The lower half of a slide-in power module's case carries everything else, 50,000 a year. Positions are x from the centre plane, y back from the vent wall and z up from the underside.

The bay has a rail 7.5 wide and 4 high along the lower left edge, and is 106 wide. A 0.8 mm cover comes down to z 25.1 with its inner faces at x ±51.4, and takes M3 screws at y 35, 140 and 245, z 31. The service panel ends at y 285 and is held by flush M3 screws at x −33 and 38, y 278.

A handle turns on 6 mm pins with 7.1 mm sunk heads at y 300, z 16; one side may take 450 N. The circuit board stands at z 5 on M3 standoffs at x, y (−33, 14.5), (26, 15), (−30, 93), (30, 74), (−36, 206) and (42, 203), and two posts at x 3.5, y 129 and 202 are screwed from below. An M4 earth stud stands at x −33, y 250. The connector, 82.55 wide, reaches to y −13.2 with its underside at z 3.6 and needs a guard.

One sheet can be floor, walls, handle bearings and connector guard, so I take 1.0 mm galvanised DX51D from a progressive die, with bends on a 1 mm radius.

The left edge is folded into a step 8.4 wide and 4.5 high, which clears the rail. Between y 11 and 269 each wall steps in by its own thickness above z 21.5 and rises to z 36. The cover lies flat against this tongue, which holds the clinch nuts for its screws. Reliefs of 1.5 mm free the ends of the step.

Behind y 285 the walls run on as flat ears to y 317. Their pivot holes are 6.2 mm, sunk to 7.2 so that the heads lie flush. That leaves a 0.5 mm land, which bears 450 / (6 × 0.5) = 150 MPa at worst; this needs a test.

The lip is 81 wide and ends at y −13.5, 0.3 mm past the connector. Two corner tabs close the front beside it. Floor screws are countersunk, so the case slides freely.

The part in CadQuery (millimetres):

```python
"""Base."""

from math import radians, tan
import cadquery as cq

HALF = 51.4
LENGTH = 285
SHEET = 1.0
WALL_TOP = 24
WALL_FRONT = 3
STEP_X, STEP_Z = -44, 4.5                       # keying step along the left edge
TAB_X, TAB_RELIEF, LIP_HALF, LIP_Y = 40.8, 4.1, 40.5, -13.5
RELIEF = 1.5
RETURN_Y = 9.5
JOGGLE_Z, JOGGLE_ANGLE, JOGGLE_TOP, JOGGLE_END = 21.5, 30, 36, 269  # wall steps in behind the cover
CLINCH_D = 4.2
SINK_D = 5.2
SINK_HOLE = 4.1
WALL_SCREWS = [(y, 31) for y in (35, 140, 245)]  # y, z
FLOOR_SCREWS = [(x, 278) for x in (-33, 38)]
EARTH_AT, EARTH_D = (-33, 250), 4
EAR_Z, EAR_END = 6.7, 317
PLAY = 0.2
PIVOT = (300, 16)
PIN_D = 6
PIN_HEAD = 7.2
BOARD_SCREWS = [(-33, 14.5), (26, 15), (-30, 93), (30, 74), (-36, 206), (42, 203)]
FINNED_X = 3.5
POSTS = [(FINNED_X, y) for y in (129, 202)]
SIDES = (-1, 1)


def block(xs, ys, zs):
    """A box between two values on each axis."""
    spans = (xs, ys, zs)
    return cq.Workplane(origin=tuple(sum(v) / 2 for v in spans)).box(*(abs(b - a) for a, b in spans))


def folded(axis, span, points, t):
    """Sheet folded along a mid-line (x z or x y), running along the axis between two values."""
    mid = [cq.Vector(*p) for p in points]
    ways = [(b - a).normalized() for a, b in zip(mid, mid[1:])]
    stops = [(mid[0], ways[0])]  # where flats and bends meet
    for corner, a, b in zip(mid[1:], ways, ways[1:]):
        setback = 1.5 * t * (b - a).Length / (b + a).Length
        stops += [(corner - a * setback, a), (corner + b * setback, b)]
    stops.append((mid[-1], ways[-1]))
    skins = [[(p + way.cross(cq.Vector(0, 0, s * t / 2))).toTuple()[:2] for p, way in stops] for s in SIDES]

    if axis == "y":
        section = cq.Workplane("XZ", origin=(0, max(span), 0))
    else:
        section = cq.Workplane("XY", origin=(0, 0, min(span)))
    there, back = skins[0], skins[1][::-1]
    section = section.moveTo(*there[0])
    for i, p in enumerate(there[1:]):
        section = section.tangentArcPoint(p, relative=False) if i % 2 else section.lineTo(*p)
    section = section.lineTo(*back[0])
    for i, p in enumerate(back[1:]):
        section = section.tangentArcPoint(p, relative=False) if i % 2 else section.lineTo(*p)
    return section.close().extrude(abs(span[1] - span[0]))


mid, t = HALF + SHEET / 2, SHEET
low, ledge = JOGGLE_Z - 2, STEP_Z + t / 2

base = folded(
    "y",
    (WALL_FRONT, LENGTH),
    [(-mid, low), (-mid, ledge), (STEP_X + t / 2, ledge), (STEP_X + t / 2, t / 2), (mid, t / 2), (mid, low)],
    t,
)
lip = block((-LIP_HALF, LIP_HALF), (LIP_Y, LIP_Y + 20), (0, t)).edges("|Z").fillet(1)
base = base.union(lip)

for s, foot in ((-1, STEP_Z), (1, 0)):
    wall = (s * HALF, s * (HALF + t))
    for ys in ((WALL_FRONT, RETURN_Y), (JOGGLE_END + RELIEF, LENGTH)):
        base = base.union(block(wall, ys, (low, WALL_TOP)))
    joggle = folded(
        "y",
        (RETURN_Y + RELIEF, JOGGLE_END),
        [
            (s * mid, low),
            (s * mid, JOGGLE_Z),
            (s * (mid - t), JOGGLE_Z + t / tan(radians(JOGGLE_ANGLE))),
            (s * (mid - t), JOGGLE_TOP),
        ],
        t,
    )
    # carries the lever
    ear = block(wall, (LENGTH, EAR_END), (EAR_Z, WALL_TOP)).edges("|X and >Y").fillet(3)
    base = base.union(joggle).union(ear)

    # corner tab
    root = s * (HALF - 2)
    bend = folded("z", (foot + TAB_RELIEF, WALL_TOP), [(s * mid, WALL_FRONT), (s * mid, t / 2), (root, t / 2)], t)
    tab = (
        cq.Workplane("XZ")
        .polyline([
            (root, foot),
            (root, WALL_TOP),
            (s * (TAB_X + 1.5), WALL_TOP),
            (s * TAB_X, WALL_TOP - 1.5),
            (s * TAB_X, foot),
        ])
        .close()
        .extrude(-t)
    )
    base = base.union(bend).union(tab)

base = (
    base
    .copyWorkplane(cq.Workplane("YZ", origin=(HALF + t, 0, 0)))
    .pushPoints(WALL_SCREWS)
    .hole(CLINCH_D)
    # countersunk from below, so the plane's coordinates are y, x
    .copyWorkplane(cq.Workplane("YX"))
    .pushPoints([(y, x) for x, y in FLOOR_SCREWS + POSTS])
    .cskHole(SINK_HOLE, SINK_D, 90, depth=t)
)
for s in SIDES:
    outside = cq.Plane(origin=(s * (HALF + t), *PIVOT), xDir=(0, 1, 0), normal=(s, 0, 0))
    base = (
        base.copyWorkplane(cq.Workplane(outside))
        .pushPoints([(0, 0)])
        .cskHole(PIN_D + PLAY, PIN_HEAD, 90, depth=t)
    )
base = (
    base
    .copyWorkplane(cq.Workplane("XY", origin=(0, 0, t)))
    .pushPoints(BOARD_SCREWS)
    .hole(CLINCH_D, t)
    .copyWorkplane(cq.Workplane("XY", origin=(0, 0, t)))
    .pushPoints([EARTH_AT])
    .hole(EARTH_D, t)
)

result = base
```
